A motor's rear bearing has to be held in its housing, so that the shaft can't creep forward and change an optical gap behind it. Design what holds it; we build 6,000 motors a year.

Work from the bearing's front face and the shaft's axis. The bearing's outer ring is 52 mm across, and its flat face runs from 44 to 50 mm diameter. The seal lies inside that, and the inner ring, 33.6 mm across, turns at up to 6,000 rpm. The housing's face lies 0.15 mm behind the bearing's. It has four M3 threads on a 60 mm circle, evenly spaced. Around and in front of the place, potted windings leave a round opening of 71.6 mm, which narrows to 68.6 mm from 2.5 mm in front of the bearing's face.

The shaft can pull forward with 490 N. The place is dry, at about 110 °C.

A flat ring does the whole job, so one press stroke can pierce and blank it from 2 mm S355 sheet. Tumbling takes off the burrs, and zinc plating protects it before assembly.

The 45 mm hole lets the plate cover nearly all of the outer ring's flat face, while it stays 5.7 mm clear of the turning inner ring all round. The outside is 70 mm. That leaves 3.3 mm of metal beyond the screw holes and 0.8 mm all round to the windings. At 2 mm thick, the plate stops 0.5 mm short of where their opening narrows.

Four 3.4 mm holes take the M3 screws. Each carries 490 / 4 = 123 N from the shaft's pull, well below what an M3 screw clamps with. Because the bearing stands 0.15 mm proud, the plate bends slightly as the screws are tightened and keeps pressing on the outer ring. The hole pattern repeats every quarter turn, and the plate fits either way up.

CAD program (CadQuery, mm):

```python
"""Bearing retainer. Z is the shaft's axis and runs backward from the plate's front face; the bearing's front face lies at z = 2."""

import math
import cadquery as cq

CLEAR = {2.5: 2.9, 3: 3.4, 4: 4.5, 5: 5.5}
RETAINER_OD = 70
RETAINER_ID = 45
RETAINER_T = 2
RETAINER_PCD = 60
ADAPTER_SCREW = (-30, 36)


def polar(radius, angle):
    return radius * math.cos(math.radians(angle)), radius * math.sin(math.radians(angle))


RETAINER_SCREWS = [polar(RETAINER_PCD / 2, math.degrees(math.atan2(*ADAPTER_SCREW[::-1])) + 90 * k) for k in range(4)]

result = (
    cq.Workplane("XY")
    .circle(RETAINER_OD / 2)
    .circle(RETAINER_ID / 2)
    .pushPoints(RETAINER_SCREWS)
    .circle(CLEAR[3] / 2)
    .extrude(RETAINER_T)
)
```
